- Dark face of a toy robot's helmet. It also has to hold the helmet's front half to its back half, with nothing showing on the face.
- Datum: centre of the helmet's base, front is −y, z up. The helmet is a cylinder of 24.5 mm radius up to z = 14, then a dome of the same radius.
- Opening in the front half, measured at y = −8 and widening by 1° a side toward the front: 38.4 mm wide, from z = 4.6 to 28.6, with a notch at top centre down to z = 22.6. Around the opening a frame stands 0.7 mm proud of the helmet. Behind the opening's edge runs a ledge about 1.4 mm wide, at 22.5 mm radius.
- The back half offers two sockets, 4.95 mm across with floors at y = −7, at x = ±12, z = 11. A 2.3 mm screw comes forward through each to y = −13.
- A child may pull the helmet with 23 N.
- 100,000 yearly.

Screws arrive from behind and nothing may show in front, so the visor itself becomes the nut. It goes into the opening from the front, and the screws pull it back onto the ledge, which clamps the front half between visor and back half.

It is a black ABS shell, 1.5 mm thick. Its face follows the helmet at 24 mm radius, so it sits 0.5 mm below the helmet's surface and 1.2 mm below the frame, and its edge is protected. The outline is at least 0.05 mm a side smaller than the opening and tapers inward, so it drops in and centres.

Two 4.8 mm bosses reach back to y = −7.3 and enter the sockets by 0.7 mm, which locates the halves sideways. Their pilot holes are 1.84 mm and take 5.7 mm of each screw. They stop at y = −18, leaving at least 2 mm of plastic in front, so no hole breaks through the face.

The bosses stop 0.3 mm short of the sockets' floors, so the visor meets the ledge first. If they reached to y = −7, they would meet the floors just as the visor meets the ledge, and a pair moulded 0.1 mm too long would take the screws' pull itself and leave the front half loose by about as much. With the gap, such a pair still clears the floors by 0.2 mm.

The model, in FreeCAD:

```python
"""Visor."""

import math

import FreeCAD as App
import Part
from FreeCAD import Vector

wall = 1.5
draft = 0.7  # upright faces lean by 0.5 to 1 degree
pilot_d = 1.8
boss_d = 4.8
nest = 1
boss_y = -8
boss_gap = 0.3  # the bosses stop so far short of their sockets' floors, so that the visor meets the ledge first
head_r = 24.5
head_dome_z = 14
visor_half = [(19.2, 5.4), (19.2, 13), (17.6, 21), (13.6, 26.2), (8.7, 28.6), (4.2, 22.6)]
visor_chin = 4.6
helmet_screws = [(12, 11), (-12, 11)]


def inset(points, by):
    """The outline moved inward."""
    moved = []
    for k, p in enumerate(points):
        into = (p - points[k - 1]).normalize()
        out = (points[(k + 1) % len(points)] - p).normalize()
        moved.append(p + Vector(0, -1, 0).cross(into + out) * (by / (1 + into.dot(out))))
    return moved


def spline(points):
    curve = Part.BSplineCurve()
    curve.interpolate(points)
    return curve.toShape()


def visor_wire(by, y):
    """The visor's outline, moved inward by so much, at that y."""
    p = [q + Vector(0, y, 0) for q in inset(visor_line, by)]
    return Part.Wire([
        Part.Arc(p[12], p[0], p[1]).toShape(),
        Part.LineSegment(p[1], p[2]).toShape(),
        spline(p[2:6]),
        Part.LineSegment(p[5], p[6]).toShape(),
        Part.LineSegment(p[6], p[7]).toShape(),
        Part.LineSegment(p[7], p[8]).toShape(),
        spline(p[8:12]),
        Part.LineSegment(p[11], p[12]).toShape(),
    ])


def bosses(places, d, start, end, taper):
    """Round bosses, of diameter d at the start."""
    length = start - end
    tip = d / 2 - length * math.tan(math.radians(taper))
    return [Part.makeCone(d / 2, tip, length, Vector(x, start, z), Vector(0, -1, 0)) for x, z in places]


def head_body(thick):
    """The helmet's skin, moved in by so much."""
    r = head_r - thick
    body = Part.makeCylinder(r, head_dome_z + 1, Vector(0, 0, -1))
    dome = Part.makeSphere(r, Vector(0, 0, head_dome_z), Vector(0, 0, 1), 0, 90, 360)
    return body.fuse(dome)


visor_line = [Vector(0, 0, visor_chin)]
visor_line += [Vector(x, 0, z) for x, z in visor_half]
visor_line += [Vector(-x, 0, z) for x, z in reversed(visor_half)]
visor_sunk = 0.5

# The shell, cut out of the helmet's skin by the drafted outline
outline = Part.makeLoft([
    visor_wire(0.05 - 22 * math.tan(math.radians(draft)), -30),
    visor_wire(0.05, -8),
], True, True)
shell = head_body(visor_sunk).cut(head_body(visor_sunk + wall))
visor = shell.common(outline)

# The screw bosses, which end within the shell
inside = head_body(1.2)
for boss in bosses(helmet_screws, boss_d, boss_y + nest - boss_gap, -30, -0.52):
    visor = visor.fuse(boss.common(inside))
visor = visor.removeSplitter()

# Cored holes for the thread-forming screws
for pilot in bosses(helmet_screws, pilot_d + 0.04, boss_y + nest, boss_y - 10, 0.55):
    visor = visor.cut(pilot)

result = visor
Part.show(result)
```
